- Carries ten capped sample tubes, 38 g each, between a rack and a heating station. 2000 a year.
- Datum: mid-line, floor's underside, front end; y to the rear.
- Tubes lie across it, axes 15 up. Each cap is 12 mm across, with a waist 9 across and 3 wide, 50.6 from the mid-line. At the station a tube is lifted 1.5 and must then be free sideways.
- A 24 mm wide oven comes down over one tube and must clear the next, 6.35 mm thick, by 3.
- Side guides are 103 apart, over ledges that begin 44 out.
- A 4 mm pin rises at y = 204 to pull it. Another tray, 220 further back, must pass behind.
- Rack pins, 4 across and 2 high, stop it at x = ±43, y = 189.
- A post in the left wall, reaching in to x = -48 at y = 12, height 26.5, may bar a reversed tray.
- A sensor below x = -34 must find each tube.
- The user pulls it out from the front.

Clearing the next tube by 3 asks for a pitch of 12 + 3 + 3.2 = 18.2 mm; I take 19. Ten seats then make the tray 196 long.

It is a channel of 1.2 mm stainless, laser-cut in the flat and folded: 102.4 wide, 0.3 of play a side between the guides, and 18 high. All seats are cut in one go, so their pitch is exact. Passivated, it needs no paint that could give off vapour.

The caps' waists lie in the side walls, which also hold the tubes endways. Each seat flares 25° a side, so a tube lifted 1.5 is free sideways.

A tail with a 9 x 4.3 slot takes the pulling pin and ends at y = 210. Notches at the rear meet the rack's pins. A tab 27.5 high at the right front strikes the post if the tray is turned round. Under each tube a 3.5 mm hole in the floor marks its place for the sensor. The front is folded up as a grip. Square corners and raw laser-cut edges in sheet this thin could cut the user's fingers, so the grip's top corners are rounded to 3 mm, and the blank is deburred all round before it is folded.

CAD program (CadQuery, mm):

```python
"""Tray. y = 0 is the brief's front end: the side walls begin 1 behind it, and the grip stands 4.5 before it."""

import math
import cadquery as cq

SKIN = 1.2
CAP_WAIST = 9
SEATS, TUBE_PITCH, FIRST_SEAT, TUBE_H = 10, 19, 12.5, 15
TRAY_L, TRAY_HALF, TRAY_H, TRAY_PIN = 196, 51.2, 18, 204
TRAY_Y, INDEX_X, SEAT_FLARE = 26, 34, 25
STOP_X = 43
STOP_SPAN = 90
STOP_GAP = 0.7
TRAY_GRIP = 4.5  # how far the grip stands before the tray, clear of the oven's skirt at the first tube
TAB_H = 27.5
RUNNER_Y = 125


def windows(points, w, h, r):
    """Cutters for through openings in the floor, w along x."""
    return cq.Workplane("XY").pushPoints(points).rect(w, h).extrude(SKIN).edges("|Z").fillet(r)


SEAT_Y = [FIRST_SEAT + TUBE_PITCH * k for k in range(SEATS)]

bend = 2 * SKIN
inside = (
    cq.Workplane("XY", origin=(0, 0, SKIN))
    .box(2 * (TRAY_HALF - SKIN), TRAY_L + 1, TRAY_H, centered=(True, False, False))
    .edges("|Y and <Z")
    .fillet(SKIN)
)
tray = (
    cq.Workplane("XY", origin=(0, 1, 0))
    .box(2 * TRAY_HALF, TRAY_L - 1, TRAY_H, centered=(True, False, False))
    .edges("|Y and <Z")
    .fillet(bend)
    .cut(inside)
    .edges("|X and >Z")
    .fillet(3)
)

# grip
grip_inside = (
    cq.Workplane("XY", origin=(0, SKIN - TRAY_GRIP, SKIN))
    .box(82, 10 + TRAY_GRIP, 16, centered=(True, False, False))
    .edges("|X and <Y and <Z")
    .fillet(SKIN)
)
grip = (
    cq.Workplane("XY", origin=(0, -TRAY_GRIP, 0))
    .box(80, 10 + TRAY_GRIP, 16, centered=(True, False, False))
    .edges("|X and <Y and <Z")
    .fillet(bend)
    .cut(grip_inside)
    .edges("|Y and >Z")
    .fillet(3)  # its top corners, for the user's fingers; all edges are deburred
)
tray = tray.union(grip)

tail = (
    cq.Workplane("XY", origin=(0, TRAY_L, 0))
    .box(24, TRAY_PIN + 6 - TRAY_L, SKIN, centered=(True, False, False))
    .edges("|Z and >Y")
    .fillet(4)
)
pin_slot = cq.Workplane("XY", origin=(0, TRAY_PIN, 0)).slot2D(9, 4.3).extrude(SKIN)  # for the pulling pin
tray = tray.union(tail).cut(pin_slot)

r, flare = CAP_WAIST / 2 + 0.1, math.radians(SEAT_FLARE)
point = TUBE_H - CAP_WAIST / 2 + r - r / math.sin(flare)
half = (TRAY_H - point) * math.tan(flare)
seat = (
    cq.Workplane("YZ")
    .polyline([(0, point), (half, TRAY_H), (-half, TRAY_H)])
    .close()
    .extrude(TRAY_HALF + bend, both=True)
    .edges("|X and <Z")
    .fillet(r)
)
for y in SEAT_Y:  # flared seats: a lifted tube is free sideways too
    tray = tray.cut(seat.translate((0, y, 0)))

tab = (
    cq.Workplane("XY", origin=(TRAY_HALF - SKIN, 1, TRAY_H - 4))
    .box(SKIN, FIRST_SEAT - half - 1, TAB_H - TRAY_H + 4, centered=False)
    .edges("|X and >Z")
    .fillet(2)
)
tray = tray.union(tab)

marks = cq.Workplane("XY").pushPoints([(-INDEX_X, y) for y in SEAT_Y]).circle(3.5 / 2).extrude(SKIN)  # index marks
tray = tray.cut(marks)
butt = RUNNER_Y + STOP_SPAN - TRAY_Y - 2 - STOP_GAP
tray = tray.cut(windows([(-STOP_X, butt + 10), (STOP_X, butt + 10)], 7.4, 20, 0.5))  # for the rack's stop pins
tray = tray.cut(windows([(0, 55), (0, 141)], 48, 74, 6))

result = tray
```
